Wanted: the back half of a toy puppy's head. Datum: the head's vertical axis at its widest, y rearward, z up. The outside is round, radius 26.5 mm, rising to z = 30 and falling to -21.5, and must run on from the front half at y = 0.

- Front half: a lip 1.5 mm long, and four bosses ending at y = -4 with holes for 2 × 8 screws, at (±8.5, 20.3) and (±13, -13.3) in x and z.
- Neck: a 10 mm pin from below, its 15 × 2.5 flange resting at z = -18.9.
- Ears: 8 mm pegs, 34 degrees above level, entering at x = ±20.4, z = 18.1, with 11.8 × 2.5 flanges resting 2.2 mm inside.
- All three flanges are notched at the back for a 3 mm stop, at 30 degrees each way. A 1 mm rubber ring on each pin needs 15 percent squeeze.
- Speaker: 27 mm across, face at y = 18.8, z = 2. A strap presses it home from two points at x = ±18.1, its rear face at y = 10.4. At each point that face has a socket, 4.2 mm across and 0.8 deep, for the end of a boss, and a 2 × 8 screw passes through.

The neck and each ear may be twisted with 0.45 N m. 200,000 a year.

Neck and ears are trapped between the two halves, so this shell carries half of each bore, a flat seat for each flange, and the three stops. The neck's stop meets its flange about 6.3 mm from the axis: 0.45 N m there is 71 N. The lug is 3 mm thick and 3.3 high, and its roughly 10 mm² see 7 MPa in shear. The ears' lugs have the same section but meet their flanges only about 5 mm from the axis: 90 N, and 9 MPa.

Four posts 6.2 mm across reach forward to the front half's bosses. The screws go in from behind, down wells, onto seats 1 mm thick, and ribs tie the posts to the wall.

The speaker drops into a ring of 27.25 mm bore and rests on a ledge about 1.3 mm wide, which matches its rim. Two bosses take the strap's screws. Nineteen holes of 1.6 mm let out the sound and keep fingers off the cone.

It is injection moulded in ABS with a 2 mm wall and parts at its rim.

The part in FreeCAD (millimetres):

```python
"""Rear head shell."""

import math
import FreeCAD as App
import Part
from FreeCAD import Vector

DRAFT, RIB, LEAD_IN = 0.5, 1.1, 0.3
PILOT_D, CLEAR_D, BOSS_D, WELL_D, WELL_OUT, SEAT = 1.6, 2.3, 4.0, 4.3, 6.3, 1.0
RING_BORE = 8
CORD = 1
GROOVE_W = 1.25
HEAD_SQUEEZE = 0.15
PIN_PLAY = 0.2
END_PLAY = 0.12
KEEPER_T, STOP_T, STOP_GAP = 2.5, 3, 0.15
LIP_GAP = 0.1
NECK_D = 10
NECK_FLANGE_D = 15
HEAD_WALL, SKULL_R, CROWN, JOWL, JOWL_FULL = 2, 26.5, 30, 21.5, 2.7
HEAD_LIP = 1.5
NECK_SEAT_Z = -18.9
HEAD_JOINT_Y = -4
HEAD_SCREWS = [(-8.5, 20.3), (8.5, 20.3), (-13, -13.3), (13, -13.3)]
EAR_Z = 18.4
EAR_SINK = 0.6
EAR_SEAT = 2.2
EAR_PEG_D = RING_BORE
EAR_FLANGE_D = 11.8
SPEAKER_Z = 2
SPEAKER_Y = 18.8
SPEAKER_D = 27
SPEAKER_RIM = 2.2
SPEAKER_SCREWS = [(-18.1, SPEAKER_Z), (18.1, SPEAKER_Z)]
MOUNT_Y = 10.4
MOUNT_SOCKET = 0.8
SOUND_HOLE_D, SOUND_RINGS = 1.6, [(0, 1), (3.8, 6), (7.4, 12)]
X, Y, Z = Vector(1, 0, 0), Vector(0, 1, 0), Vector(0, 0, 1)


def sin(angle):
    return math.sin(math.radians(angle))


def cos(angle):
    return math.cos(math.radians(angle))


def post(at, way, d, length, draft=DRAFT):
    """A round boss or core pin, d across at its free end, that thickens along way."""
    return Part.makeCone(d / 2, d / 2 + length * math.tan(math.radians(draft)), length, at, way)


def rod(at, way, d, length):
    return Part.makeCylinder(d / 2, length, at, way)


def spigot(at, way, d, length, lead=LEAD_IN):
    """A post whose free end is chamfered."""
    return Part.makeCone(d / 2 - lead, d / 2, lead, at, way).fuse(post(at + way * lead, way, d, length - lead))


def mouth(at, way, d, lead=LEAD_IN):
    """The lead-in of a hole of d that runs along way."""
    return Part.makeCone(d / 2 + lead + 0.1, d / 2 - 0.1, lead + 0.2, at - way * 0.1, way)


def seam_lead(at, way, along, d, length):
    """Eases both edges of a half bore at the seam, which lies along way and along, so that they don't pinch a ring."""
    up = way.cross(along)
    half = [(d / 2 - 0.5, -1.4), (d / 2 + LEAD_IN, 0), (d / 2 - 0.5, 1.4)]
    points = [at + along * (side * u) + up * (side * v) for side in (1, -1) for u, v in half]
    return Part.Face(Part.makePolygon(points + points[:1])).extrude(way * length)


def pilot(at, way, depth):
    """The cored hole in which a screw forms its thread."""
    return post(at, way, PILOT_D + 0.05, depth, -DRAFT)


def rib(at, way, along, length, depth, t=RIB, draft=DRAFT):
    """A rib or pad, length by t at its free face, that thickens along way."""
    more = depth * math.tan(math.radians(draft))
    wedge = Part.makeWedge(-length / 2, 0, -t / 2, -t / 2 - more, -length / 2 - more,
                           length / 2, depth, t / 2, t / 2 + more, length / 2 + more)
    wedge.Placement = App.Placement(at, App.Rotation(along, way, along.cross(way), "XYZ"))
    return wedge


def groove_d(pin_d, squeeze):
    return pin_d + 2 * CORD * (1 - squeeze)


def on_unit(angle, n):
    """A point on the superellipse of exponent n: 2 is round, more is fuller."""
    size = (abs(cos(angle)) ** n + abs(sin(angle)) ** n) ** (1 / n)
    return cos(angle) / size, sin(angle) / size


def skull_points(grow):
    """Points on half of the head's outline, from the neck to the crown, and the tangents of a smooth curve through them."""
    units = [on_unit(a, 2 if a > 0 else JOWL_FULL) for a in range(-90, 91, 15)]
    points = [Vector((SKULL_R + grow) * c, 0, ((CROWN if s > 0 else JOWL) + grow) * s) for c, s in units]
    steps = [(b - a).Length for a, b in zip(points, points[1:])]
    # unit tangents at both ends, and between them those that keep the curvature continuous
    tangents = [X] + [Vector(0, 0, 0)] * (len(points) - 2) + [X * -1]
    for _ in range(60):
        for i in range(1, len(points) - 1):
            h, k = steps[i - 1], steps[i]
            chords = (points[i] - points[i - 1]) * (3 * k / h) + (points[i + 1] - points[i]) * (3 * h / k)
            tangents[i] = (chords - tangents[i - 1] * k - tangents[i + 1] * h) * (0.5 / (h + k))
    return points, tangents


def smooth_line(points, tangents):
    """The cubic spline through points with the given tangents."""
    poles, knots = [points[0]], [0.0]
    for i in range(len(points) - 1):
        step = (points[i + 1] - points[i]).Length
        poles += [points[i] + tangents[i] * (step / 3), points[i + 1] - tangents[i + 1] * (step / 3)]
        knots.append(knots[-1] + step)
    poles.append(points[-1])
    line = Part.BSplineCurve()
    line.buildFromPolesMultsKnots(poles, [4] + [2] * (len(points) - 2) + [4], knots, False, 3)
    for i in range(2, len(points)):
        line.removeKnot(i, 1, 1e-6)
    return line.toShape()


def skull_profile(grow):
    """Half of the head's outline, from the neck to the crown."""
    points, tangents = skull_points(grow)
    return Part.Face(Part.Wire([smooth_line(points, tangents), Part.LineSegment(points[-1], points[0]).toShape()]))


def skull_outline(grow):
    """The head's whole outline."""
    points, tangents = skull_points(grow)
    points += [Vector(-p.x, 0, p.z) for p in reversed(points[:-1])]
    tangents += [Vector(t.x, 0, -t.z) for t in reversed(tangents[:-1])]
    return Part.Face(Part.Wire([smooth_line(points, tangents)]))


def skull(grow=0.0):
    """The rear half of the head, grown by so much."""
    return skull_profile(grow).revolve(Vector(0, 0, 0), Z, 180)


def on_skull(z, turn):
    """A place on the upper skull, with z outward and x downhill."""
    r = SKULL_R * math.sqrt(1 - (z / CROWN) ** 2)
    normal = Vector(r / SKULL_R ** 2, 0, z / CROWN ** 2).normalize()
    return App.Placement(Vector(0, 0, 0), App.Rotation(Z, turn)) * App.Placement(Vector(r, 0, z), App.Rotation(Z, normal))


def outward(place):
    return place.Rotation.multVec(Z)


EAR_PLACES = [on_skull(EAR_Z, turn) * App.Placement(Vector(0, 0, -EAR_SINK), App.Rotation()) for turn in (0, 180)]
HEAD_PIVOTS = [(Vector(0, 0, END_PLAY - JOWL), Z * -1, NECK_D, JOWL + NECK_SEAT_Z),
               *[(place.Base, outward(place), EAR_PEG_D, EAR_SEAT) for place in EAR_PLACES]]


def head_lip(gap):
    """The rebate in the rear shell for the lip on the front one."""
    start, depth = Y * -0.3, 0.3 + HEAD_LIP + 1.5 * gap
    outer, inner = [skull_outline(grow).extrude(Y * depth).translated(start)
                    for grow in (-HEAD_WALL / 2 - 0.05 + gap, -HEAD_WALL + 0.05 - 6 * gap)]
    ears = [rod(place.Base + start, Y, EAR_FLANGE_D + 1.4 - 6 * gap, depth) for place in EAR_PLACES]
    width = NECK_FLANGE_D + 3 - 6 * gap
    neck = Part.makeBox(width, depth, 10, Vector(-width / 2, start.y, -JOWL - 5))
    return outer.cut([inner, neck] + ears)


def pivot_pads():
    """Flat seats for the flanges of neck and ears, from the seam into the shell."""
    pads = [rib(Vector(0, 0, NECK_SEAT_Z - 1), Y, X, NECK_FLANGE_D + 0.8, 14, 2)]
    for place in EAR_PLACES:
        pads.append(rib(place.Base - outward(place) * (EAR_SEAT - 1), Y, place.Rotation.multVec(X), EAR_FLANGE_D + 0.8, 9, 2))
    return pads


def pivot_bores():
    """For the neck and the ear pegs, each with a counterbore, eased along the seam, for the ring that lies against its pin's shoulder."""
    bores = []
    for origin, out, d, seat in HEAD_PIVOTS:
        at, inward, ring_d, ring_deep = origin + out, out * -1, groove_d(d, HEAD_SQUEEZE), 1 + GROOVE_W - END_PLAY
        bores += [rod(at, inward, d + PIN_PLAY, seat + 1.5), mouth(at + inward * (1 + seat), out, d + PIN_PLAY, 0.2)]
        bores += [rod(at, inward, ring_d, ring_deep), seam_lead(at, inward, inward.cross(Y), ring_d, ring_deep)]
    return bores


def ear_flats():
    return [rod(place.Base, outward(place) + Y * sin(1), 16, 2) for place in EAR_PLACES]


def wall_ribs(y):
    """Ribs that tie the four screw bosses to the wall."""
    ways = [Vector(x, 0, z).normalize() for x, z in HEAD_SCREWS]
    return [rib(Vector(x, y, z) + way * 5.5, Y, way, 8, 20) for (x, z), way in zip(HEAD_SCREWS, ways)]


posts = [post(Vector(x, HEAD_JOINT_Y, z), Y, WELL_OUT - 0.1, 28) for x, z in HEAD_SCREWS]
# the speaker's seat, and the bosses for its mount
rim = Vector(0, SPEAKER_Y - SPEAKER_RIM + 0.4, SPEAKER_Z)
shell = post(rim, Y, SPEAKER_D + 2.6, 9, 1).fuse(posts + wall_ribs(HEAD_LIP + 0.5))
shell = shell.cut([
    post(Vector(0, SPEAKER_Y, SPEAKER_Z), Y * -1, SPEAKER_D + 0.25, 3),
    post(Vector(0, SPEAKER_Y + 8, SPEAKER_Z), Y * -1, SPEAKER_D - 2.6, 8, 1),
    mouth(rim, Y, SPEAKER_D + 0.28, 0.4),
])
inside = []
for x, z in SPEAKER_SCREWS:
    inside.append(spigot(Vector(x, MOUNT_Y - MOUNT_SOCKET, z), Y, BOSS_D, 10 + MOUNT_SOCKET))
    inside.append(rib(Vector(x + math.copysign(4, x), MOUNT_Y + 0.5, z), Y, X, 5, 9))
    inside.append(rib(Vector(x - math.copysign(2.6, x), SPEAKER_Y - SPEAKER_RIM + 0.6, z), Y, X, 2.4, 5))
# the stops of neck and ears
inside += pivot_pads()
inside.append(rib(Vector(0, NECK_D / 2 + STOP_GAP, NECK_SEAT_Z + KEEPER_T / 2 - 0.4), Y, Z, KEEPER_T + 0.8, 14, STOP_T))
for place in EAR_PLACES:
    at = place.Base + Y * (EAR_PEG_D / 2 + STOP_GAP) - outward(place) * (EAR_SEAT + KEEPER_T / 2 - 0.4)
    inside.append(rib(at, Y, outward(place), KEEPER_T + 0.8, 13, STOP_T))
shell = shell.fuse(inside).removeSplitter()

profile = skull_profile(-1)
profile.rotate(Vector(0, 0, 0), Z, -90)
shell = shell.common(profile.revolve(Vector(0, 0, 0), Z, 360))
shell = shell.fuse(skull(0).cut(skull(-HEAD_WALL))).removeSplitter()
shell = shell.cut(head_lip(LIP_GAP))
shell = shell.cut(pivot_bores() + ear_flats()).removeSplitter()

holes = []
for x, z in HEAD_SCREWS:
    holes.append(rod(Vector(x, HEAD_JOINT_Y, z), Y, CLEAR_D, SEAT))
    holes.append(post(Vector(x, HEAD_JOINT_Y + SEAT, z), Y, WELL_D - 0.1, 26))
holes += [pilot(Vector(x, MOUNT_Y - MOUNT_SOCKET, z), Y, 6.6 + MOUNT_SOCKET) for x, z in SPEAKER_SCREWS]
for radius, count in SOUND_RINGS:
    for i in range(count):
        angle = 360 * i / count
        at = Vector(radius * cos(angle), SKULL_R + 1, SPEAKER_Z + radius * sin(angle))
        holes.append(rod(at, Y * -1, SOUND_HOLE_D, 6))
shell = shell.cut(holes)

result = shell.removeSplitter()
Part.show(result)
```
